Design the shaft that joins a drone motor's bell to its bearings and carries the propeller. All heights in mm above the motor's mounting face.
- Bearings: bore 4, at z 1 to 5 and 9.8 to 13.8, each seated against a fixed shoulder between them. Inner rings are 5.6 across; outer rings begin at 5.9.
- Aluminium bell cap: bore 5.5 from z 15.8 to 22, permanently fixed to the shaft.
- Propeller: hub bore 5.05, from z 22 to 29.5, under a 1 mm washer and an M5 locknut 6.2 high.
- Thrust of 8.9 N pulls the shaft upward; landings push it down. It must not rattle, and must come out of the bearings for service, with access from below.
- Used outdoors in showers.
- Quantity: 4,000 a year.

Showers reach the open motor, so I choose 303 stainless, which also turns well. Journal and press seat are ground in one holding to keep the bell true.

The journal is 4 mm, a push fit, so the bell can be drawn. Above the upper bearing a 5.4 mm land rests on the inner ring alone and takes landing loads. A 7.5 mm collar, kept 1 mm higher, stops the cap at z 15.8. The seat above it is 5.52 mm, 0.02 mm over the cap's bore.

From there the shaft is 5 mm for the propeller and its M5 thread, and ends at z 38, 1.3 mm past the locknut.

Against thrust, the lower end is tapped M2.5 for a screw and washer. It stops 1.1 mm below the lower bearing: 0.3 mm for a shim and 0.8 mm for a 1 mm O-ring, which is squeezed and takes up the play.

CAD program (build123d, mm):

```python
"""Motor shaft."""

from build123d import *

STATOR_Z1 = 13.8
BEARING_BORE = 4
BEARING_Z = 1
JOURNAL_D = BEARING_BORE
CEILING_Z = 15.8
PROP_Z = 22
CAP_BORE, PRESS = 5.5, 0.02
COLLAR_D, COLLAR_Z, LAND_D = 7.5, 14.8, 5.4
SHIM_T, ORING_GAP = 0.3, 0.8
SHAFT_Z0 = BEARING_Z - SHIM_T - ORING_GAP
SHAFT_Z1 = 38
SHAFT_TAP_DEPTH, SHAFT_DRILL_DEPTH = 6.5, 8
UP = (Align.CENTER, Align.CENTER, Align.MIN)


def turned(profile, at=(0, 0)):
    """The (r, z) profile, revolved about the upright through at."""
    with BuildPart() as solid:
        with BuildSketch(Plane.XZ.rotated((0, 0, -110))):
            Polygon(*profile, align=None)
        revolve(axis=Axis.Z)
    return solid.part.moved(Pos(*at))


journal, seat = JOURNAL_D / 2, (CAP_BORE + PRESS) / 2
with BuildPart() as shaft:
    add(turned([(0, SHAFT_Z0), (journal - 0.3, SHAFT_Z0), (journal, SHAFT_Z0 + 0.3), (journal, STATOR_Z1), (LAND_D / 2, STATOR_Z1), (LAND_D / 2, COLLAR_Z),
                (COLLAR_D / 2, COLLAR_Z), (COLLAR_D / 2, CEILING_Z), (seat, CEILING_Z), (seat, PROP_Z - 1), (2.5, PROP_Z - 0.4), (2.5, SHAFT_Z1 - 0.6), (1.9, SHAFT_Z1), (0, SHAFT_Z1)]))
    with Locations((0, 0, SHAFT_Z0)):
        Cylinder(2.5 / 2, SHAFT_TAP_DEPTH, align=UP, mode=Mode.SUBTRACT)
        Cylinder(2.05 / 2, SHAFT_DRILL_DEPTH, align=UP, mode=Mode.SUBTRACT)

result = shaft.part
```
